- Takes the plunger's push into a snap-action contact block, loads the snap springs, and forces welded contacts open.
- Datum: sliding plane z 0, block's middle x 0, y 0; mm.
- Plunger: 3 mm stem on the centre line at z 7.1; meets the rod at x 12.6 and pushes it 4 toward -x.
- Case: rails 7.6 apart up to x 1.3; an end-wall slot 3.5 wide, open above z 1.8.
- Carrier above: underside z 4.3, with a gap 3.8 wide from x 4.6 on. Lid at z 10.9.
- Return spring: 3.6 outside, axis z 1.8, against the rod at x 1.3; 3.6 to 7.1 N.
- Two snap springs, 4 outside, 0.45 wire, 5 N each, rock on points at (7.4, ±2.9, 2).
- Rocker: axle x -6.4, z 4.8; two noses 2.5 long, R0.9, at y ±1.9 to ±3.7, hanging 20° toward -x. Turn them to 45°, starting after the snap at 1.1 of travel.
- Breaking a 10 N weld takes 12 N of push along x at the noses.

The weld has to be broken by something that does not give, so the rod is one stiff moulding in PBT-GF30 V0.

The plunger arrives above the carrier's deck, while the springs work below it. A heel, 2.4 mm thick and 3.2 mm wide, rises through the carrier's gap to meet it. Breaking a weld puts about 17 N on it, 3.1 mm above the shank: 17 x 3.1 / 3.07 mm³ = 17 MPa.

The shank is 3.2 x 4 mm. It widens to a 7.4 mm fork that runs between the rails and seats the return spring. Two prongs, 1.8 mm wide, reach on to x -5.3. Their R0.6 tips meet the noses after about 1.4 mm of travel, just past the snap. Their height of 2.13 mm is where a nose at 45° rests, so the noses then ride on top.

On each side a ridge lets the snap spring rock, and a ball fills its end coil at any lean.

The part in CadQuery (millimetres):

```python
"""Push rod. The plunger pushes its heel; its fork holds the rod spring and turns the rocker, whose noses then ride on the prongs."""

import cadquery as cq
from math import cos, radians

DRAFT = 0.5
PLAY = 0.2
RIB = 1
LID_T = 2
ROD_W, ROD_H, ROD_END, HEEL_X = 3.2, 4, 11.4, (10.2, 12.6)
FORK_X, FORK_W, PRONG_X, PRONG_W, PRONG_R = (1.3, 3.3), 7.4, -5.3, 1.8, 0.6
PRETRAVEL = 1.1
TOGGLE_X, RIDGE_W, RIDGE_H, PIP_D = 6.3, 3.2, 1.3, 3
DECK_Z = 4.3
PIVOT_Z = 4.8
ROCKER_END_R = 0.9
NOSE_L = 2.5
TILT = 20
ROCK = 25
BRIDGE_H = 4.4
CONTACT_Z = DECK_Z + RIB + BRIDGE_H / 2
CASE_TOP = CONTACT_Z + BRIDGE_H / 2 + PLAY
SPINE_TOP = CASE_TOP + LID_T - RIB - PLAY
PRONG_H = PIVOT_Z - NOSE_L * cos(radians(TILT + ROCK)) - ROCKER_END_R
ROD_SEAT = (TOGGLE_X + PRETRAVEL, ROD_W / 2 + RIDGE_H, ROD_H / 2)


def level(z):
    return cq.Workplane("XY", origin=(0, 0, z))


def band(x0, x1, width, z=0, pitch=0):
    """A rectangle from x0 to x1 on the centre line, or a pair of them a pitch apart."""
    centres = [((x0 + x1) / 2, y) for y in {-pitch / 2, pitch / 2}]
    return level(z).pushPoints(centres).rect(x1 - x0, width)


def spring_seat():
    """A ridge on which a snap spring rocks, with a ball that fills its end coil at any lean; it faces +y."""
    ridge = (
        cq.Workplane("XY")
        .polyline([(-RIDGE_W / 2, -RIDGE_H), (RIDGE_W / 2, -RIDGE_H), (0, 0)])
        .close()
        .extrude(ROD_H / 2, both=True)
    )
    pip = (
        cq.Workplane("XY")
        .sphere(PIP_D / 2, angle1=-70, angle2=40)
        .rotate((0, 0, 0), (1, 0, 0), -90)
    )
    return ridge.union(pip)


prongs = (
    band(PRONG_X, FORK_X[0], PRONG_W, pitch=FORK_W - PRONG_W)
    .extrude(PRONG_H)
    .edges(">Z")
    .edges("<X")
    .fillet(PRONG_R)
)
fork = band(*FORK_X, FORK_W).extrude(ROD_H)
shaft = band(FORK_X[1], ROD_END, ROD_W).extrude(ROD_H)
heel = band(*HEEL_X, ROD_W, z=ROD_H / 2).extrude(SPINE_TOP - ROD_H / 2, taper=DRAFT)
seat = spring_seat().translate(ROD_SEAT)

result = (
    fork.union(prongs)
    .union(shaft)
    .union(heel)
    .union(seat)
    .union(seat.mirror("XZ"))
)
```
